Inside a sealed camera carrier, a small motor turns the camera head through a gear pair, and a slip ring feeds it. Both need one mount that can be fitted complete from above. Quantity 120 a year.

Datum: roll axis at the gear's rear face; y forward, x right, z up.
- Motor and slip ring both seat at y = −6, from behind.
- Motor: axis at x = 15.4, z = 20.4; 16 mm body, 5 mm pilot, M2 threads 5.5 mm to each side. Its pinion's teeth begin 5.7 mm ahead of its face.
- Slip ring: on the roll axis; 12.5 mm pilot, 2.5 mm long; M2 holes 9.3 mm to each side.
- Spindle: its end is at y = −2.7, with a circlip 27 mm across.
- Shelf: z = 41, y from 14 to 34, M3 threads at x = −10 and 17, y = 22.
- Room: x from −20 to 27, z from −25 to 52.
- Tooth force about 80 N.

The shelf is above and ahead of the gear, and the motor and slip ring are behind it, so the bracket is an angle: a 5 mm upright plate with a 4 mm foot reaching forward over the gear. It is milled from one 6061-T6 block, because the gear centre distance of 25.5 mm shouldn't depend on a bend or a joint within the bracket.

The upright stands from y = −6 to −1. The spindle's end and its circlip reach into that space, so a 28 mm recess, 2 mm deep, clears them and leaves 3 mm for the slip ring's 12.6 mm seat and M2 threads. The motor's screw heads are sunk 2.5 mm, so the pinion runs 0.7 mm clear of the plate.

The foot ends at y = 28 and takes two M3 screws from above. Their 3.4 mm holes let the bracket shift 0.2 mm sideways, which changes the centre distance by 0.12 mm; at 0.07 mm too close, the teeth's 0.05 mm of backlash is gone. So the mesh is set before the screws are tightened, with slight play between the teeth all the way round the gear. The plate is 42 mm wide, which leaves 2 to 3 mm to the walls for lowering it in.

The part in build123d (millimetres):

```python
"""Roll bracket. x and z count from the roll axis; the gear's rear face, y = 0 in the brief, is at y = 146 here."""

import math
from build123d import *

def grid(us, vs):
    return [(u, v) for u in us for v in vs]


def polar(radius, angle):
    return radius * math.cos(math.radians(angle)), radius * math.sin(math.radians(angle))


def oblong(u0, u1, v0, v1, r=0):
    return [(u0, v0, r), (u1, v0, r), (u1, v1, r), (u0, v1, r)]


PITCH = {2: 0.4, 2.5: 0.45, 3: 0.5, 4: 0.7, 5: 0.8, 6: 1, 8: 1, 10: 1, 16: 1, 24: 1.5}  # ISO 261, fine from M8
CLEARANCE = {2: 2.4, 2.5: 2.9, 3: 3.4, 4: 4.5, 5: 5.5, 6: 6.6}  # ISO 273, medium
CAP_HEAD = {2: 3.8, 2.5: 4.5, 3: 5.5, 4: 7, 5: 8.5, 6: 10}  # ISO 4762
CENTRE = [(0, 0)]
BOX_STEP_Z = 4
ROLL_Z = -37
HEAD_MODULE, HEAD_PINION_TEETH, ROLL_TEETH = 1, 17, 34
ROLL_MOTOR_ANGLE = 5 * 360 / ROLL_TEETH
ROLL_MOTOR_AT = polar(HEAD_MODULE * (HEAD_PINION_TEETH + ROLL_TEETH) / 2, ROLL_MOTOR_ANGLE)
HEAD_MOTOR_HOLES = grid((-5.5, 5.5), (0,))
ROLL_BRACKET_Y0, ROLL_BRACKET_Y1, ROLL_BRACKET_TOP = 140, 145, 45
ROLL_BRACKET = [(-17, -17, 6), (17, -17, 6), (25, 12, 6), (25, ROLL_BRACKET_TOP), (-17, ROLL_BRACKET_TOP)]
ROLL_BRACKET_SCREWS = grid((-10, 17), (168,))
SLIP_RING_SCREWS = grid((-9.3, 9.3), (0,))
WAYS = {"x": Vector(1, 0, 0), "y": Vector(0, 1, 0), "z": Vector(0, 0, 1)}


def plane(axis, at):
    """The sketch plane across an axis: (u, v) are (y, z), (x, z) or (x, y)."""
    return {"x": Plane.YZ.offset(at), "y": Plane.XZ.offset(-at), "z": Plane.XY.offset(at)}[axis]


def way(face):
    return WAYS[face[1]] * (1 if face[0] == "+" else -1)


def seats(face, at, points=CENTRE):
    """Places on a face such as "+x", each with its z pointing out of that face."""
    across = plane(face[1], at)
    return [Plane(across.from_local_coords(p), x_dir=across.x_dir, z_dir=way(face)).location for p in points]


def outline(corners):
    with BuildSketch() as sketch:
        Polygon(*[c[:2] for c in corners], align=None)
        for u, v, size in (c for c in corners if len(c) > 2 and c[2]):
            corner = sketch.vertices().sort_by_distance((u, v, 0))[0]
            if size > 0:
                fillet(corner, size)
            else:
                chamfer(corner, -size)
    return sketch.sketch


def pad(axis, start, end, sketch, mode=Mode.ADD):
    """Extrudes a sketch or an outline between two stations on an axis."""
    sketch = outline(sketch) if isinstance(sketch, list) else sketch
    extrude(plane(axis, min(start, end)) * sketch, abs(end - start), dir=WAYS[axis], mode=mode)


def hole(places, *steps):
    """A stepped hole at each place, from its (diameter, depth) corners."""
    corners = [(0, steps[0][1]), *steps, (0, steps[-1][1])]
    tool = Solid.revolve(Face(Wire.make_polygon([(d / 2, 0, -depth) for d, depth in corners])), 360, Axis.Z)
    with Locations(*places):
        add(tool, mode=Mode.SUBTRACT)


def drill(places, d, depth):
    hole(places, (d, 0), (d, depth))


def tap(places, d, depth, blind=True):
    """A thread; under a blind one the tap drill runs two pitches further."""
    core = d - PITCH[d]
    hole(places, (d, 0), (d, depth), *([(core, depth), (core, depth + 2 * PITCH[d])] if blind else []))


def screw_holes(places, d, depth, head_room=0, sunk=False):
    """Clearance holes under the seats of screws, with a counterbore above them or a countersink."""
    clear, head = CLEARANCE[d], CAP_HEAD[d] + 0.6
    if sunk:
        mouth = [(2.24 * d, 0), (clear, (2.24 * d - clear) / 2)]  # ISO 10642
    else:
        mouth = ([(head, -head_room), (head, 0)] if head_room else []) + [(clear, 0)]
    hole(places, *mouth, (clear, depth))


def head_motor_screws(face, at, centre):
    """Seats of the two screws of a head motor whose face lies at that station."""
    return seats(face, at + 2.5, [(centre[0] + u, centre[1] + v) for u, v in HEAD_MOTOR_HOLES])


def head_motor_mount(face, at, centre):
    drill(seats(face, at + 5, [centre]), 5.05, 5)
    screw_holes(head_motor_screws(face, at, centre), 2, 2.5, head_room=2.5)


with BuildPart() as bracket:
    pad("y", ROLL_BRACKET_Y0, ROLL_BRACKET_Y1, ROLL_BRACKET)
    pad("y", ROLL_BRACKET_Y1, 174, oblong(-17, 25, BOX_STEP_Z - ROLL_Z, ROLL_BRACKET_TOP))
    drill(seats("+y", ROLL_BRACKET_Y1), 28, 2)
    drill(seats("-y", ROLL_BRACKET_Y0), 12.6, 3)
    tap(seats("-y", ROLL_BRACKET_Y0, SLIP_RING_SCREWS), 2, 3, blind=False)
    head_motor_mount("+y", ROLL_BRACKET_Y0, ROLL_MOTOR_AT)
    screw_holes(seats("+z", ROLL_BRACKET_TOP, ROLL_BRACKET_SCREWS), 3, 4)

result = bracket.part
```
